Where a motor's power lead enters the frame, a plastic cap sits on a milled flat. Seal that joint to IP55, at up to 95 °C.

Datum: the middle of the cap's front edge; x runs back, y across, mm. Screwed down, the cap stands 1.15 off the flat on hard feet. The sealed area is 21 wide and ends at x = 16.4, with rim walls 1.8 thick. One foot, 3.8 across, stands at (4.1, 8). The cap has a boss of radius 3.7 round it, and the foot must stay outside the seal. Its screw's hole goes through the frame's wall and is closed behind by potting resin; the screw goes in with sealing thread locker.

The lead comes in along x. Its rubber sleeve, 9 wide, stands on your piece from x = 1.1 to 4.1. Behind it, from x = 5.2, a metal ferrule dips 0.2 below the cap. Wires then go down through a window from x = 8.2 to 14.6, 16.8 wide.

30,000 a year.

The joint is flat with a fixed gap, so a flat gasket will do, cut from nitrile sheet on a steel-rule die. That tool is cheap and follows any outline. Nitrile stands 95 °C.

The sheet is 1.5 mm thick. Squeezed to 1.15 mm it gives up 23%, and between 18 and 28% if the sheet varies by 0.1 mm. That seals without lifting the cap off its feet.

The outline is 16.4 × 21 mm, with a band 1.8 mm wide under the rim. At the screw the band runs round the inside of the foot, under the boss, so a leak under the screw's head stays outside the seal. Water that creeps on down the thread is stopped by the thread locker and the resin, not by the gasket.

At the front the gasket is solid across 11.6 mm back to x = 5.1, which gives the lead's sleeve a full bed. It opens there, just before the ferrule, which would otherwise dig into it. The opening is 17.4 mm wide and leaves the window free.

The part in OpenSCAD (millimetres):

```openscad
// Power cap gasket.

$fn = 96;

GASKET_T = 1.5;  // free, from sheet within 0.1
WINDOW_Z = 81.4;
WINDOW_W = 6.4;
POWER_LEAD_D = 7;
SLEEVE_L = 3;
FERRULE_WALL = 0.9;
CAP_WALL = 1.4;
CAP_SHOULDER = 1.1;
CAP_FOOT_D = 3.8;  // each screw clamps a foot, which sets the gasket's squeeze
POWER_CAP_Z = 70;
POWER_CAP_W = 21;
POWER_CAP_WALL = 1.8;
POWER_ROOM_END = WINDOW_Z + WINDOW_W / 2 - POWER_CAP_Z;  // the window's rear edge, where the sealed room ends
POWER_CAP_SCREW = [4.1, 8];
POWER_FERRULE_X = SLEEVE_L + 2 * CAP_SHOULDER;

function ferrule_af(lead) = lead + 2 * FERRULE_WALL;

module rounded_rectangle(size, r) {
    offset(r = r)
        square([size[0] - 2 * r, size[1] - 2 * r], center = true);
}

// A notch round the screw, open to the +y side.
module screw_notch(r) {
    translate(POWER_CAP_SCREW + [0, r])
        rounded_rectangle([2 * r, 4 * r], r - 0.01);
}

// A rectangle in a cap's plan, from x0 to x1.
module across(x0, x1, width, r = 0.3) {
    translate([(x0 + x1) / 2, 0])
        rounded_rectangle([x1 - x0, width], r);
}

// The sealed room, behind and beside the block that holds the lead, which ends at x = block.
module power_room_plan(block) {
    difference() {
        across(POWER_CAP_WALL, POWER_ROOM_END, POWER_CAP_W - 2 * POWER_CAP_WALL, 0.8);
        across(-1, block, ferrule_af(POWER_LEAD_D) + 2 * CAP_WALL, 0.6);
        screw_notch(CAP_FOOT_D / 2 + POWER_CAP_WALL);
    }
}

linear_extrude(height = GASKET_T)
    difference() {
        across(0, POWER_ROOM_END + POWER_CAP_WALL, POWER_CAP_W, 0.8);
        power_room_plan(POWER_FERRULE_X - 0.1);
        screw_notch(CAP_FOOT_D / 2 + 0.15);
    }
```
